This front half of a sealed gauge holds a display and three keys and takes two side covers. From the centre of its rim on the base, in mm: the outline is 57.5 round with flats at y ±24.5; 2.2 screws rise 6.1 at (−21, ±8.3) and (18, ±13.4); a 25 x 41.6 x 1.8 glass, its face at height 11.1, is centred at x 2 under a 26.5 x 45.4 x 0.5 window at x 1.1; keys of 4.4 x 8.5, with flanges 8.2 x 12.3 x 1.2, stand at (−15.2, ±13) and (−20.3, 0) on a frame at height 8.8, with 1.6 screws at (−13.4, 0) and (17.4, 0), in 3.7 cups whose floors lie at height 6. Covers 7 high and 1.3 thick lie within the flats over gaskets squeezed to 0.9: at −y, 19.7 long, height 4.7, screws at x ±7, before a USB micro-B socket, whose plug is 6.85 x 1.8 with a 10.6 x 7 grip that enters the recess; at +y, 31.5 long, height 5.6, screws at x ±13.3, before a 22.3 x 4.3 tray. The covers' 1.6 screws pass through the wall in 2.8 sleeves on the gaskets and hold in the frame. The base centres the piece from inside, 52.4 across the round and 42.2 across the flats, and seals its rim with a cord 1.75 in from the edge. 30,000 a year face water jets.

With this many openings and bosses, the piece is an injection moulding in ABS, with a side core for each cover's recess. The outside drafts 1 degree, the inside 0.6.

- The wall is 2.45 mm on the round and 3.3 at the flats, so about 1 mm is left behind the recesses.
- Each recess has lands 0.9 mm high beside the screws. The cover stops on them, and they set the gasket's squeeze.
- The roof is 1.5 mm thick. The window sinks in by 0.5, and the 17.8 x 38.6 opening under it leaves a lap of at least 3.2 mm for adhesive.
- Rings round the keys reach down to height 9.65. That leaves 0.85 mm for the 1.2 mm flanges, a squeeze of 29%.
- Two ribs locate the glass with 0.25 mm of play.
- Four bosses, 4.4 mm across with 1.75 mm pilots, take the case screws from behind, so the face shows none.

The model, in FreeCAD:

```python
"""Front shell. Its origin is the centre of its rim; CASE_H and the heights named _Z count from the gauge's back face, SEAM_Z lower."""

import math

import FreeCAD as App
import Part
from FreeCAD import Vector

CASE_D, FLATS, CASE_H, SEAM_Z, CORNER_R = 57.5, 49, 25.5, 12.9, 1.5
CASE_SCREWS = [(x, side * y) for x, y in ((-21, 8.3), (18, 13.4)) for side in (-1, 1)]
SHELL_DRAFT, RIB_DRAFT, FACE_CHAMFER = 1, 0.6, 0.8
ROOM_D, ROOM_FLATS, ROOF_Z, PLAY = 52.6, 42.4, 24, 0.15  # inside of the shell
SHELL_BOSS_D, CASE_PILOT = 4.4, 1.75
WINDOW_X, WINDOW_L, WINDOW_W, WINDOW_T, WINDOW_R = 1.1, 26.5, 45.4, 0.5, 0.5
VIEW_L, VIEW_W = 17.8, 38.6
LCD_X = 2
LCD_L = 25
LCD_T = 1.8
LCD_PLAY = 0.25
CUSHION_GAP = 0.5
LCD_Z = ROOF_Z - LCD_T
DECK_Z = LCD_Z - CUSHION_GAP
DECK_T = 1
RIB_T = 1.1
RIB_H = 2.8
FRAME_SCREWS = [(LCD_X + side * 15.4, 0) for side in (-1, 1)]
FRAME_BOSS_D = 3.4
KEYS = [(-15.2, 13), (-20.3, 0), (-15.2, -13)]  # units, power, zero
KEY_W = 4.4
KEY_L = 8.5
FLANGE_W = 8.2
FLANGE_GAP = 0.85
WEB_W = 6.2
PORT_Z = 17.6
PORT_L = 19.7
DOOR_H = 7
DOOR_R = 0.6
PORT_SCREW_X = 7
DOOR_SEAT_Y = 22.2  # floor of both recesses
GASKET_GAP = 0.9
SLEEVE_HOLE_D = 3.1
LAND_L, LAND_W = 2.4, 1  # the covers seat on lands beside each screw
DOOR_PILOT = 1.25
SOCKET_W = 8.4
SOCKET_H = 4
TRAY_Z, TRAY_L, TRAY_SCREW_X = 18.5, 31.5, 13.3
TRAY_W = 22.3
TRAY_H = 4.3
CELL_TOP = DECK_Z - DECK_T
RIB_Z = CELL_TOP - RIB_H
UP = Vector(0, 0, 1)


def outline(diameter=CASE_D, flats=FLATS):
    """The case's plan: a circle with two flats."""
    r, y = diameter / 2, flats / 2 - CORNER_R
    # each corner arc is centred on (x, y) and meets the circle at this angle
    x = ((r - CORNER_R) ** 2 - y ** 2) ** 0.5
    angle = math.degrees(math.atan2(y, x))
    return [
        (0, 0, r, -angle, angle),
        (x, y, CORNER_R, angle, 90),
        (-x, y, CORNER_R, 90, 180 - angle),
        (0, 0, r, 180 - angle, 180 + angle),
        (-x, -y, CORNER_R, 180 + angle, 270),
        (x, -y, CORNER_R, 270, 360 - angle),
    ]


def rounded(length, width, radius):
    """A rectangle with rounded corners."""
    x, y = length / 2 - radius, width / 2 - radius
    return [
        (x, y, radius, 0, 90),
        (-x, y, radius, 90, 180),
        (-x, -y, radius, 180, 270),
        (x, -y, radius, 270, 360),
    ]


def plan_wire(arcs, inset=0, z=0):
    """The wire of a plan: its arcs (x, y, radius, start, end), anticlockwise, and the lines between them."""
    curves = [
        Part.makeCircle(r - inset, Vector(x, y, z), UP, start, end)
        for x, y, r, start, end in arcs
    ]
    edges = []
    for arc, following in zip(curves, curves[1:] + curves[:1]):
        edges.append(arc)
        a = arc.valueAt(arc.LastParameter)
        b = following.valueAt(following.FirstParameter)
        if a.distanceToPoint(b) > 1e-6:
            edges.append(Part.makeLine(a, b))
    return Part.Wire(edges)


def prism(arcs, height, z=0):
    """A plan raised straight from z."""
    return Part.Face(plan_wire(arcs, 0, z)).extrude(Vector(0, 0, height))


def drafted(arcs, height, draft):
    """A plan raised from z = 0, narrowing by the draft angle."""
    inset = height * math.tan(math.radians(draft))
    return Part.makeLoft([plan_wire(arcs), plan_wire(arcs, inset, height)], True, True)


def edges_at(solid, z):
    """The edges that lie at this height."""
    return [e for e in solid.Edges if e.BoundBox.ZMin > z - 0.01]


def key_prisms(width, height):
    """The keys' oblongs, grown or shrunk to this width, raised from the roof."""
    reach = (KEY_L - KEY_W) / 2
    return [
        prism([(x, y + reach, width / 2, 0, 180), (x, y - reach, width / 2, 180, 360)], height, roof)
        for x, y in KEYS
    ]


def shell_room():
    room = drafted(outline(ROOM_D, ROOM_FLATS), roof, RIB_DRAFT)
    return room.makeFillet(0.4, edges_at(room, roof))


def doorway(side, z, length, screw_x, width, height):
    """The recess for a cover, with its lands and its opening, in the shell's frame."""
    # drawn lying on its seat, then turned to face outward
    way = drafted(
        rounded(length + 2 * PLAY, DOOR_H + 2 * PLAY, DOOR_R + PLAY), FLATS / 2, -SHELL_DRAFT
    )
    x, y = LAND_L / 2, LAND_W
    inset = GASKET_GAP * math.tan(math.radians(SHELL_DRAFT))
    land = Part.makeWedge(
        -x, 0, -y, -y + inset, -x + inset, x, GASKET_GAP, y, y - inset, x - inset
    ).rotated(Vector(0, 0, 0), Vector(1, 0, 0), 90)
    lands = [
        land.translated(Vector(i * screw_x, j * (DOOR_H + 2 * PLAY) / 2, 0))
        for i in (-1, 1)
        for j in (-1, 1)
    ]
    opening = prism(rounded(width, height, 0.4), -2)
    r = SLEEVE_HOLE_D / 2
    sleeves = prism([(screw_x, 0, r, -90, 90), (-screw_x, 0, r, 90, 270)], -2)
    return (
        way.cut(lands)
        .fuse([opening, sleeves])
        .rotated(Vector(0, 0, 0), Vector(1, 0, 0), -90 * side)
        .translated(Vector(0, side * DOOR_SEAT_Y, z - SEAM_Z))
    )


def doorways():
    return [doorway(-1, PORT_Z, PORT_L, PORT_SCREW_X, SOCKET_W, SOCKET_H),
            doorway(1, TRAY_Z, TRAY_L, TRAY_SCREW_X, TRAY_W + 2 * PLAY, TRAY_H + 2 * PLAY)]


top, roof = CASE_H - SEAM_Z, ROOF_Z - SEAM_Z
shell = drafted(outline(), top, SHELL_DRAFT)
shell = shell.makeChamfer(FACE_CHAMFER, edges_at(shell, top)).cut(shell_room())

# rings that press the key flanges, ribs that locate the glass
ring_h = DECK_Z + FLANGE_GAP - ROOF_Z
rib_x = (LCD_L + 2 * LCD_PLAY + RIB_T) / 2
ribs = [
    Part.makeBox(RIB_T, 29, -ring_h, Vector(x - RIB_T / 2, -29 / 2, roof + ring_h))
    for x in (LCD_X - rib_x, LCD_X + rib_x)
]
shell = shell.fuse(key_prisms(FLANGE_W + 0.4, ring_h) + ribs)
shell = shell.cut(key_prisms(WEB_W + 0.2, -LCD_T))

for screws, z, boss, pilot in ((CASE_SCREWS, SEAM_Z, SHELL_BOSS_D, CASE_PILOT), (FRAME_SCREWS, RIB_Z + DECK_T, FRAME_BOSS_D, DOOR_PILOT)):
    for x, y in screws:
        foot = Vector(x, y, z - SEAM_Z)
        shell = shell.fuse(
            Part.makeCone(boss / 2, boss / 2 + 0.1, ROOF_Z - z, foot)
        ).cut(
            Part.makeCone(pilot / 2 + 0.04, pilot / 2 - 0.06, ROOF_Z - z, foot)
        )

window = prism(rounded(WINDOW_L + 0.2, WINDOW_W + 0.2, WINDOW_R), -WINDOW_T, top)
window.translate(Vector(WINDOW_X, 0, 0))
view = Part.makeBox(VIEW_L, VIEW_W, CASE_H - ROOF_Z, Vector(-VIEW_L / 2, -VIEW_W / 2, roof))
shell = shell.cut(window).cut(view).cut(key_prisms(KEY_W + 2 * PLAY, CASE_H - ROOF_Z))

for way in doorways():
    shell = shell.cut(way)

result = shell.removeSplitter()
Part.show(result)
```
